This is the rotating top of a drone's brushless motor. It joins the magnet ring, the shaft and the propeller's hub.

Datum: the top of the upper bearing, on the shaft's axis; z up.

1. The shaft is 10 mm across and is pressed in. Its 13.96 mm head rests on this part at z = 7.
2. The bearing's inner ring is 13.8 mm outside. This part must press on that ring alone.
3. The magnet ring, 67 mm inside and 70 mm outside, but only 68.4 mm outside where it sits on this part, is pressed on from below and ends at z = 5.
4. Fixed windings reach z = 1.5 between radii of 19 and 29.4 mm; the fixed bearing tower reaches z = 1 out to 13 mm.
5. The hub sits on top at z = 7 with four M3 screws, 11.5 mm from the axis. It is a rounded rhombus that reaches 32 mm from the axis toward each blade and 24.5 mm to each side.
6. It carries 3 N m and 90 N of lift at 5,100 rpm. The windings need air.
7. 4,000 a year.

Running true matters most at 5,100 rpm, so shaft bore and magnet seat are turned in one chucking. I use 6061-T6, which is light and holds a thread.

The bore is 9.98 mm and the skirt 67.04 mm. Shaft and magnet ring are thus pressed in 0.02 and 0.04 mm tight on the diameter, with retaining compound. The skirt is 5 mm long, and a 70 mm rim above it stops the ring at the right height.

The underside is recessed to z = 2, which clears the windings by 0.5 mm and the tower by 1 mm. A 13.5 mm boss is left round the bore, so only the bearing's inner ring is touched.

That leaves a 5 mm disc. Its four M3 threads go right through, and each screw takes about 65 N sideways at 3 N m. Six milled windows between radii of about 17.5 and 30 mm let air through to the windings and save weight at the rim. The hub's long ends cover two of them almost wholly, and its flanks over a quarter of each of the other four, so about half of the windows' area stays open.

CAD program (CadQuery, mm):

```python
"""Bell. The origin is on the shaft's axis, 22 mm below the brief's datum: the upper bearing's top is at z = 22 here. z is up."""

import math
import cadquery as cq


def polar(r, *angles):
    return [(r * math.cos(math.radians(a)), r * math.sin(math.radians(a))) for a in angles]


MOTOR_D = 70
MOTOR_H = 29
BEARING_Z = (4, 16)
BELL_Z = 24
RING_TOP = 27
RING_BORE = 67
BELL_WINDOWS = 6
SHAFT_D = 10
BEARING_W = 6
HUB_SCREWS = polar(11.5, 45, 135, 225, 315)

LIP_Z = BEARING_Z[1] + BEARING_W
BELL_BORE, BELL_BOSS, SKIRT_R = SHAFT_D - 0.02, 6.75, RING_BORE / 2 + 0.02  # shaft and magnet ring are pressed on with retaining compound
BELL_OUTSIDE = [(SKIRT_R - 0.5, LIP_Z), (SKIRT_R, LIP_Z + 0.5), (SKIRT_R, RING_TOP), (MOTOR_D / 2, RING_TOP), (MOTOR_D / 2, MOTOR_H)]
BELL_RECESS = (BELL_BOSS, RING_BORE / 2 - 1.8)
BELL_WINDOW = [(17.5, -6), (26.6, -12), (31, 0), (26.6, 12), (17.5, 6)]

bell = (
    cq.Workplane("XZ")
    .polyline([
        (BELL_BORE / 2, LIP_Z),
        (BELL_RECESS[0], LIP_Z),
        (BELL_RECESS[0], BELL_Z),
        (BELL_RECESS[1], BELL_Z),
        (BELL_RECESS[1], LIP_Z),
        *BELL_OUTSIDE,
        (BELL_BORE / 2, MOTOR_H),
    ])
    .close()
    .revolve(360, (0, 0, 0), (0, 1, 0))
)

window = (
    cq.Workplane("XY", origin=(0, 0, BELL_Z))
    .polyline(BELL_WINDOW)
    .close()
    .extrude(MOTOR_H - BELL_Z)
    .edges("|Z").edges("not >X").fillet(3.5)
    .edges("|Z").edges(">X").fillet(20)
)
for k in range(BELL_WINDOWS):
    bell = bell.cut(window.rotate((0, 0, 0), (0, 0, 1), k * 360 / BELL_WINDOWS))

screws = (
    cq.Workplane("XY", origin=(0, 0, BELL_Z))
    .pushPoints(HUB_SCREWS)
    .circle(3 / 2)
    .extrude(MOTOR_H - BELL_Z)
)
bell = bell.cut(screws)

result = bell
```
